Thirteen of these air springs go into each rehabilitation glove, 260,000 a year, joined end to end by rigid ABS blocks to push fingers closed. The blocks' faces stand 14 mm apart, each with a socket about 10 mm across, 2.7 mm deep and tapering by 5° a side for solvent cement; the cloth lies 9.7 mm from the axis, and the next column's axis is 19.7 mm away. Each spring should push with at least 10 N at 80 kPa, stretch by up to 8 mm, bend with the finger, and stand 100 kPa of pressure and 40 kPa of suction.

A thin, hollow part with undercut folds suits extrusion blow moulding, which needs no core. Soft PVC flexes and takes solvent cement to ABS. Its plasticiser must be a polymeric one, since the common ones creep into the ABS and crack it.

The folds are 17.5 mm across, which leaves about 2 mm to the next column and 0.95 mm to the cloth. With 10 mm roots and a 0.4 mm mean wall, the effective diameter is 13.35 mm and the area 140 mm². At 80 kPa this pushes with 11.2 N at the spring's free length.

Five folds at 2.6 mm pitch fill 13 mm, with 0.5 mm free at each block. Stretching by 8 mm opens each fold by 1.6 mm. A fold pulls back with about 1.2 N per millimetre of opening, so at full stretch 1.9 N of the push is lost and 9.3 N remains, 0.7 N short of the 10 N. To push with 10 N there at 80 kPa, the folds must grow to 18.5 mm across. The effective area is then 150.7 mm² and the air pushes with 12.05 N. Taller folds of the same wall pull back no harder, so at least 12.05 − 1.92 = 10.1 N remains. This still leaves 1.2 mm to the next column and 0.45 mm to the cloth. Pressure bends the taller flanks about 28% harder, so samples must be tried at 100 kPa and at 40 kPa of suction. Crests of R0.75 and valleys of R0.4 avoid sharp creases.

Blow moulding controls only the outside. The 3.2 mm necks therefore seal by their outer taper, and their bores fit nothing. Both are cut square.

The model, in build123d:

```python
"""Bellows. A straight section. Its necks are cut square and cemented by their outsides, which the mould sizes; their bores fit nothing.
It is drawn with the folds' mean wall: the crests come out thinner, and the necks thicker, with a bore of 5.5 or more"""

import math
from functools import cache
from build123d import *

FOLD_PITCH, FOLD_D, FOLD_ROOT_D, CREST_R, VALLEY_R = 2.6, 17.5, 10, 0.75, 0.4
BELLOWS_WALL = 0.4
NECK_L = 3.2
NECK_TAPER = 5


@cache
def folded(folds, inset):
    """A section's outer form, or one inset from it: round crests and valleys with straight flanks between them."""
    crest, valley = Vector(FOLD_D / 2 - CREST_R, 0), Vector(FOLD_ROOT_D / 2 + VALLEY_R, FOLD_PITCH / 2)
    slant = math.atan2((valley - crest).Y, (valley - crest).X) - math.acos((CREST_R + VALLEY_R) / (valley - crest).length)
    out, half = Vector(math.cos(slant), math.sin(slant)), folds * FOLD_PITCH / 2
    (r0, z0), (r1, z1) = ((p.X, p.Y) for p in (crest + out * (CREST_R - inset), valley - out * (VALLEY_R + inset)))
    neck = FOLD_ROOT_D / 2 - inset
    with BuildPart() as part:
        with BuildSketch(Plane.XZ):
            with BuildLine():
                middles = [(k + 0.5) * FOLD_PITCH - half for k in range(folds)]
                for z in middles:
                    Line((r1, z - z1), (r0, z - z0))
                    ThreePointArc((r0, z - z0), (FOLD_D / 2 - inset, z), (r0, z + z0))
                    Line((r0, z + z0), (r1, z + z1))
                for z in middles[1:]:
                    ThreePointArc((r1, z - FOLD_PITCH + z1), (neck, z - FOLD_PITCH / 2), (r1, z - z1))
                for side in (-1, 1):
                    TangentArc((neck, side * half), (r1, side * (middles[-1] + z1)), tangent=(0, -side))
                Polyline((neck, half), (0, half), (0, -half), (neck, -half))
            make_face()
        revolve(axis=Axis.Z)
    return part.part


def neck(play=0, length=NECK_L):
    """A taper from the end of a section's folds, at z = 0."""
    r = (FOLD_ROOT_D + play) / 2
    return Solid.make_cone(r, r - length * math.tan(math.radians(NECK_TAPER)), length)


def bellows_form(folds, inset, length=NECK_L):
    """The outside of a section with necks of that length, or its inside."""
    with BuildPart() as part:
        add(folded(folds, inset))
        add([Rot(turn, 0, 0) * Pos(0, 0, folds * FOLD_PITCH / 2) * neck(-2 * inset, length) for turn in (0, 180)])
    return part.part


folds = 5

with BuildPart() as part:
    add(bellows_form(folds, 0))
    add(bellows_form(folds, BELLOWS_WALL), mode=Mode.SUBTRACT)

result = part.part
```
